- Function: removable cover of a vacuum valve, carrying the screw drive, the guide and the top of a bellows. Zero is the face that sits on the chamber's flange; up is positive.
- Flange: 57 across, bore 38.6, gland 42.8 x 1.35 for a 37.82 x 1.78 O-ring that stays with the cover. Six No. 10-32 screws on a 49.2 circle, 15.9 long, need 5 of thread below zero.
- Bellows: 33 outside, 22 bore, top rim at -6, joined gas-tight.
- Guide bush: 20.65 outside, top at +0.8, held firmly.
- Drive nut: M17 x 1 thread, head seated at +10.8, lower end at +1.3.
- A 15.6 wide part below the nut must come out upwards for service.
- Test helium must reach the O-ring from outside.
- Thrust: 1,030 N upward on the nut. 150 °C bake. 800 a year.

Nut, guide and bellows must share one axis, which points to a single turned piece. It is 304, to suit the vacuum and the bellows weld.

- Plate: 57 x 10.8, so a 15.9 screw reaches 5.1 into the flange. The holes are 5.1 for 4.83 screws.
- Spigot: 38.3 across and 4 long. It stretches the O-ring by 1.3%, which keeps it on the cover, and its 20° lead-in finds the bore.
- Weld lip: 33 across and 0.8 thick, on a 30.6 neck. The neck sets it 1.2 clear of the spigot.
- Bush seat: 20.6 across, 0.05 under the bush for a press fit, and 6.8 deep to a shoulder at +0.8.
- Centre thread: M17 x 1. Its core of about 16 lets the 15.6 part out.
- Notch: 3.2 wide and 6 high, milled in from the rim midway between two screws, to lead helium to the gland.

CAD program (FreeCAD, mm):

```python
"""Bonnet."""

import FreeCAD as App
import Part
from FreeCAD import Vector
from math import cos, radians, sin, tan

CHAMBER_D = 38.6
TOP_D = 57
BONNET_H = 10.8
RIM_EDGE = 0.4
SPIGOT_H, SPIGOT_LEAD, LEAD_ANGLE = 4, 1.5, 20
SPIGOT_D = CHAMBER_D - 0.3  # leaves play even where welding the flange to the chamber has drawn the bore in
SPIGOT_TIP_D = SPIGOT_D - 2 * SPIGOT_LEAD * tan(radians(LEAD_ANGLE))
NOTCH_W, NOTCH_H = 3.2, 6  # leads test helium to the O-ring
NOTCH_END = 21.1  # radius at which it ends
SCREWS, BOLT_CIRCLE = 6, 49.2
CLEAR_D = 5.1
MOUNT_D = 17
BELLOWS_D = 33
LIP_H, LIP_NECK_D, LIP_NECK_H = 0.8, 30.6, 1.2
BONNET_LIP = SPIGOT_H + LIP_NECK_H + LIP_H
GUIDE_SEAT_D = 20.6
GUIDE_SEAT_H = 0.8

# Half section as (radius, height), from the guide seat round to the top
section = [
    (MOUNT_D / 2, GUIDE_SEAT_H),
    (GUIDE_SEAT_D / 2, GUIDE_SEAT_H),
    (GUIDE_SEAT_D / 2, -BONNET_LIP + RIM_EDGE),
    (GUIDE_SEAT_D / 2 + RIM_EDGE, -BONNET_LIP),
    (BELLOWS_D / 2, -BONNET_LIP),
    (BELLOWS_D / 2, -BONNET_LIP + LIP_H),
    (LIP_NECK_D / 2, -BONNET_LIP + LIP_H),
    (LIP_NECK_D / 2, -SPIGOT_H),
    (SPIGOT_TIP_D / 2, -SPIGOT_H),
    (SPIGOT_D / 2, -SPIGOT_H + SPIGOT_LEAD),
    (SPIGOT_D / 2, 0),
    (TOP_D / 2 - RIM_EDGE, 0),
    (TOP_D / 2, RIM_EDGE),
    (TOP_D / 2, BONNET_H - RIM_EDGE),
    (TOP_D / 2 - RIM_EDGE, BONNET_H),
    (MOUNT_D / 2, BONNET_H),
]
points = [Vector(r, 0, z) for r, z in section]
profile = Part.Face(Part.makePolygon(points + points[:1]))
bonnet = profile.revolve(Vector(0, 0, 0), Vector(0, 0, 1), 360)

# Screw holes
cuts = []
for i in range(SCREWS):
    a = radians(i * 360 / SCREWS)
    centre = Vector(BOLT_CIRCLE / 2 * cos(a), BOLT_CIRCLE / 2 * sin(a), -1)
    cuts.append(Part.makeCylinder(CLEAR_D / 2, BONNET_H + 2, centre))

# Notch, round at its inner end and open at the rim
w = NOTCH_W / 2
y_in, y_out = -NOTCH_END - w, -TOP_D / 2 - 1
outline = Part.Wire([
    Part.makePolygon([Vector(-w, y_in, 0), Vector(-w, y_out, 0), Vector(w, y_out, 0), Vector(w, y_in, 0)]),
    Part.Arc(Vector(w, y_in, 0), Vector(0, -NOTCH_END, 0), Vector(-w, y_in, 0)).toShape(),
])
cuts.append(Part.Face(outline).extrude(Vector(0, 0, NOTCH_H)))

result = bonnet.cut(cuts)
Part.show(result)
```
